- Keeps a small DC motor (17 g) seated in the neck of its gearbox when the car is knocked or its leads are pulled.
- Datum: motor axis, at the rear face of the end cap; forward is positive.
- Motor: flats 15.1 apart, and a rear boss 10 mm across and 2 high with the shaft's tail in it.
- Two solder tags stand up from one flat, 2.8 forward, 6.2 each side of the middle.
- Neck: starts 13.6 forward, 17.2 over its flats.
- A hook on each flat of the neck: post 4.6 wide, from 17.5 to 19.5 forward and 0.7 high, then a lip reaching 1.2 further forward.
- Must go on by hand, without tools, and take up moulding scatter.
- Dry rooms; 80,000 a year.

Going on by hand while taking up scatter calls for something elastic, so the strap is moulded in TPU, 0.7 mm thick to fit under the hooks' lips. A stiff clip would need closer sizes on motor and neck.

It is a U that runs round the end cap and widens from the motor to the neck. As moulded, each leg is 18.8 mm from the end cap to the hook's bearing edge, where 19.5 mm is needed. The 0.7 mm of stretch, just under 4%, keeps the motor pressed home.

Each leg has a window 5 mm wide for the hook, and the bar ahead of it snaps under the lip. The strap is 11 mm wide, which leaves 0.7 mm to each solder tag. At the back it swells into a 13.4 mm eye with a 10.2 mm hole, so that the motor's boss centres it. Side cores in the mould form the windows.

CAD program (CadQuery, mm):

```python
"""Motor strap. x runs forward along the motor's axis, and the end cap's rear face, the brief's datum, lies at x = -50.8. The flats face +z and -z."""

import cadquery as cq

CASE_W = 23
NECK_END = -37.2
NECK_HALF = 8.6
HOOK_X = -31.3
HOOK_POST = 2
HOOK_LIP = 1.2
HOOK_W = 4.6
RUN = 0.2
MOTOR_X = -25.8
MOTOR_FLATS = 15.1
CAN_L = 20
CAP_L = 5
REAR_BOSS_D = 10
STRAP_W, STRAP_T, STRAP_EYE_D, STRAP_BAR, STRAP_BEND, STRAP_STRETCH = 11, 0.7, 13.4, 3, 2, 0.35  # stretched at the hooks and at the end cap
MOTOR_END = MOTOR_X - CAN_L - CAP_L
STRAP_BACK = MOTOR_END + STRAP_STRETCH


def strap_outline(offset, reach):
    """The strap's inner face, moved out by offset, as far forward as reach."""
    back, half = STRAP_BACK - offset, NECK_HALF + offset
    waist = MOTOR_FLATS / 2 + RUN + offset
    points = [(reach, half), (NECK_END, half), (back, waist), (back, -waist), (NECK_END, -half), (reach, -half)]
    return cq.Sketch().polygon(points + points[:1]).vertices("<X").fillet(STRAP_BEND / 2 + offset)


tip = HOOK_X + STRAP_BAR
window = HOOK_POST + HOOK_LIP + 1 - STRAP_STRETCH

# eye round the motor's rear boss
eye = cq.Workplane("YZ", origin=(STRAP_BACK, 0, 0)).circle(STRAP_EYE_D / 2).extrude(-STRAP_T)
inside = cq.Workplane("XZ").placeSketch(strap_outline(0, tip + 1)).extrude(STRAP_W, both=True)
hook_windows = cq.Workplane("XY", origin=(HOOK_X - STRAP_STRETCH - window / 2, 0, 0)).box(window, HOOK_W + 2 * RUN, CASE_W)
boss_hole = cq.Workplane("YZ", origin=(MOTOR_END, 0, 0)).circle((REAR_BOSS_D + RUN) / 2).extrude(2 * STRAP_T, both=True)

strap = (
    cq.Workplane("XZ")
    .placeSketch(strap_outline(STRAP_T, tip))
    .extrude(STRAP_W / 2, both=True)
    .edges("|Z and >X")
    .fillet(STRAP_BEND)
    .union(eye)
    .cut(inside)
    .cut(hook_windows)
    .cut(boss_hole)
)

result = strap
```
